This slide joins a screwdriving head's ball-nut block to its driver and nose. The datum is the block's front face, midway between its two lower threads; x runs right, z up.

- Block: M4 threads at x ±14, z 0 and 44.
- On the slide's front, in one plane: the driver's rail, five M3 screws at x 0, z −20.5 to −120.5; a cylinder bracket over x ±12, z 0 to 12, M4 screws at x ±5, z 6; a nose bracket 23 mm wide, M4 screws at x 0, z −144 and −162.
- Air elbows 10 mm wide, at x 27, z 17.5 and 92.5, reach 5 mm behind the datum face. Their hoses hang down.
- A buffer ends at x −22, z 132. The slide must meet it 2 mm above its raised position.
- The cover is 77.6 mm wide inside.
- The cylinder pushes with 67 N, 19.5 mm before the datum face; the bit stands 64 mm before it.
- Yearly need: 600.

One flat plate carries everything. Rail and nose bracket sit on the same milled front, so the bit stays in line with the nose, and the back is faced too, for the ball-nut block.

The cylinder bracket covers part of the two lower block screws, so their heads must be sunk. At 8 mm thick, the plate takes a 4 mm head in a 4.5 mm counterbore and keeps 3.5 mm under it. The cylinder's push asks for less. Front to back, cylinder and bit are 44.5 mm apart, which bends the plate with 67 × 44.5 = 2,980 N mm. Beside the notch and the two sunk holes, 42 mm of width remains: 2,980 / (42 × 8² / 6) = 7 N/mm².

The plate is 74 mm wide, which leaves about 1.8 mm to the cover on each side. A notch 16 mm wide and 166 mm high in the right edge lets elbows and hoses through. The top edge ends at z 130 and is itself the upper stop. Below the rail only the nose bracket remains, so the plate narrows to 23 mm. It is anodised black.

The part in FreeCAD (millimetres):

```python
"""Z slide. The origin lies on the bit's axis, and y runs to the back; the brief's datum is at x 0, y 64, z 90."""

import FreeCAD as App
import Part
from FreeCAD import Vector

FRONT = Vector(0, -1, 0)
BACK = Vector(0, 1, 0)
CLEARANCE = {3: 3.4, 4: 4.5, 5: 5.5, 6: 6.6, 8: 9}
COUNTERBORE = {3: 6.5, 4: 8, 5: 9, 6: 11, 8: 14}


def grid(xs, ys, zs):
    """Every point with these coordinates; a plain number stands for one."""
    xs, ys, zs = [v if isinstance(v, (list, tuple)) else [v] for v in (xs, ys, zs)]
    return [Vector(x, y, z) for x in xs for y in ys for z in zs]


def pair(half, middle=0):
    return (middle - half, middle + half)


def row(count, pitch, middle=0):
    return [middle + (k - (count - 1) / 2) * pitch for k in range(count)]


MINI_15_TOP = 16
MINI_12_PITCH = 25
SPINE_Y, SPINE_Z = (110, 120), (-43, 268)  # the back plate
Z_BLOCKS = (90, 134)
NUT_BLOCK_HALF = 20
NUT_BLOCK_Y = (64, SPINE_Y[0] - MINI_15_TOP)
SLIDE_HALF, SLIDE_Y, SLIDE_Z = 37, (56, NUT_BLOCK_Y[0]), (SPINE_Z[0], 220)
STROKE_RAIL_Z = 19.5
CYLINDER_AT = (27, 44.5, 102)
CYLINDER_BRACKET_H = 12
BRACKET_HALF = 11.5
BRACKET_Z = -94
# points, way, d, grip
SLIDE_FIX = (grid(pair(14), SLIDE_Y[1], Z_BLOCKS), FRONT, 4, 3.5)
NOSE_BRACKET_FIX = (grid(0, SLIDE_Y[0], (-54, -72)), BACK, 4, 6.5)
# points, way, d
STROKE_RAIL_FIX = (grid(0, SLIDE_Y[0], row(5, MINI_12_PITCH, STROKE_RAIL_Z)), FRONT, 3)
CYLINDER_BRACKET_FIX = (grid(pair(5), SLIDE_Y[0], CYLINDER_AT[2] - CYLINDER_BRACKET_H / 2), FRONT, 4)


def both_halves(corners):
    """An outline that is symmetric about u = 0, from its right half."""
    return corners + [(-u, v) for u, v in reversed(corners)]


def rounds(points, way, d, length):
    return [Part.makeCylinder(d / 2, length, p, way) for p in points]


def tapped(points, way, d, through):
    """The threads of a screw pattern, through a wall."""
    return rounds(points, way * -1, d, through)


def cleared(points, way, d, grip, thick):
    """The clearance holes of a screw pattern; the heads are sunk where the piece is thicker than the grip."""
    seats = [p + way * grip for p in points]
    return rounds(points, way, CLEARANCE[d], grip) + rounds(seats, way, COUNTERBORE[d], thick - grip)


thick = SLIDE_Y[1] - SLIDE_Y[0]

corners = both_halves([
    (BRACKET_HALF, BRACKET_Z + 14),
    (BRACKET_HALF, SLIDE_Z[0]),
    (SLIDE_HALF, SLIDE_Z[0]),
    (SLIDE_HALF, SLIDE_Z[1]),
])
points = [Vector(x, SLIDE_Y[0], z) for x, z in corners]
slide = Part.Face(Part.makePolygon(points + points[:1])).extrude(Vector(0, thick, 0))

# inner corners where the plate narrows for the nose bracket
inner = [
    e for e in slide.Edges
    if abs(e.BoundBox.YLength - thick) < 0.01
    and abs(abs(e.CenterOfMass.x) - BRACKET_HALF) < 0.01
    and abs(e.CenterOfMass.z - SLIDE_Z[0]) < 0.01
]
slide = slide.makeFillet(4, inner)

# for the cylinder's elbows and hoses
low, high = NUT_BLOCK_HALF + 1, SLIDE_HALF + 10
notch = Part.makeBox(high - low, thick, 196 - 30, Vector(low, SLIDE_Y[0], 30))
notch = notch.makeFillet(6, [e for e in notch.Edges if abs(e.Length - thick) < 0.01])
slide = slide.cut(notch)

holes = cleared(*SLIDE_FIX, thick)
holes += cleared(*NOSE_BRACKET_FIX, thick)
holes += tapped(*STROKE_RAIL_FIX, thick)
holes += tapped(*CYLINDER_BRACKET_FIX, thick)
slide = slide.cut(holes)

result = slide.removeSplitter()
Part.show(result)
```
